- Job: carries the middle of a field robot's curved metal roof, running fore and aft under it.
- Datum: the crest of the roof skin's underside; x forward.
- Skin underside: radius 1,069 mm from 31° behind the crest to 16° ahead of it, then a hollow of radius 2,831 mm over 12°, then 85 mm straight to the nose.
- A solar laminate covers the skin above, so nothing may stand through it.
- Two upright props, 20 mm square, meet the bow from below at x = -206 and 606 mm.
- A 40 × 6 mm cross bar under an antenna joins its side at the nose, flush with the skin's underside.
- Load: a quarter of 10 kg of skin and laminate, three times over for jolts: about 75 N.
- Outdoors, in rain and sun. 200 a year.

The bow has to follow the skin closely, because the laminate rules out screws and leaves a bond as the joint. A square tube gives that bond a 20 mm wide land, and its flat sides take the props and the antenna bar for welding.

I use 20 × 20 × 1.5 mm tube in 6063-T6, which rolls and welds well. Taking the whole 75 N midway between props 812 mm apart gives 15.2 N m. On a section modulus of 637 mm³ that is 24 MPa, low even beside a weld.

The tube is rolled in one piece, about 1,533 mm long. Its centreline lies 10 mm under the skin, so the radii become 1,059 and 2,841 mm, with a straight run at the nose. Both ends stop 8 mm short of the ends of the given curve. It has no holes.

The model, in CadQuery:

```python
"""Inner bow, with x and z as on the robot and y from the tube's middle: the crest of the skin's underside lies at x = -200, z = 913.8."""

from math import degrees, radians
import cadquery as cq

CREST_X, CREST_Z, CREST_R, HOLLOW_R = -200, 945, 1100, 2800
TAIL_ANGLE, TURN_ANGLE, NOSE_ANGLE, NOSE_RUN = 31, 16, 4, 85
S_TAIL, S_TURN = -CREST_R * radians(TAIL_ANGLE), CREST_R * radians(TURN_ANGLE)  # lengths along the wave, from its crest
S_FLAT = S_TURN + HOLLOW_R * radians(TURN_ANGLE - NOSE_ANGLE)
S_NOSE = S_FLAT + NOSE_RUN
SKIN_STEP = 30
SKIN_T = 1.2
BOW, BOW_WALL, BOW_INSET = 20, 1.5, 8
BOW_DEPTH = SKIN_STEP + SKIN_T + BOW / 2


def turn(angle):
    return cq.Location((0, 0, 0), (0, 1, 0), angle)


def wave(s, depth=0.0):
    """The place (x, z) s along a curve 31.2 mm above the skin's underside, from its crest, and depth under that curve."""
    at = cq.Location((CREST_X, 0, CREST_Z - CREST_R)) * turn(degrees(min(s, S_TURN) / CREST_R)) * cq.Location((0, 0, CREST_R))
    if s > S_TURN:
        at = at * cq.Location((0, 0, HOLLOW_R)) * turn(-degrees((min(s, S_FLAT) - S_TURN) / HOLLOW_R)) * cq.Location((0, 0, -HOLLOW_R))
    x, _, z = (at * cq.Location((max(s - S_FLAT, 0), 0, -depth))).toTuple()[0]
    return x, z


def wave_band(s0, s1, top, bottom):
    """The side view of a layer of the canopy."""
    mid_crest, mid_hollow = (s0 + S_TURN) / 2, (S_TURN + S_FLAT) / 2
    return (
        cq.Workplane("XZ")
        .moveTo(*wave(s0, top))
        .threePointArc(wave(mid_crest, top), wave(S_TURN, top))
        .threePointArc(wave(mid_hollow, top), wave(S_FLAT, top))
        .lineTo(*wave(s1, top))
        .lineTo(*wave(s1, bottom))
        .lineTo(*wave(S_FLAT, bottom))
        .threePointArc(wave(mid_hollow, bottom), wave(S_TURN, bottom))
        .threePointArc(wave(mid_crest, bottom), wave(s0, bottom))
        .close()
    )


ends = (S_TAIL + BOW_INSET, S_NOSE - BOW_INSET)
depth = BOW_DEPTH
outer, inner = (
    wave_band(*ends, depth - half, depth + half).extrude(half, both=True)
    for half in (BOW / 2, BOW / 2 - BOW_WALL)
)

result = outer.cut(inner)
```
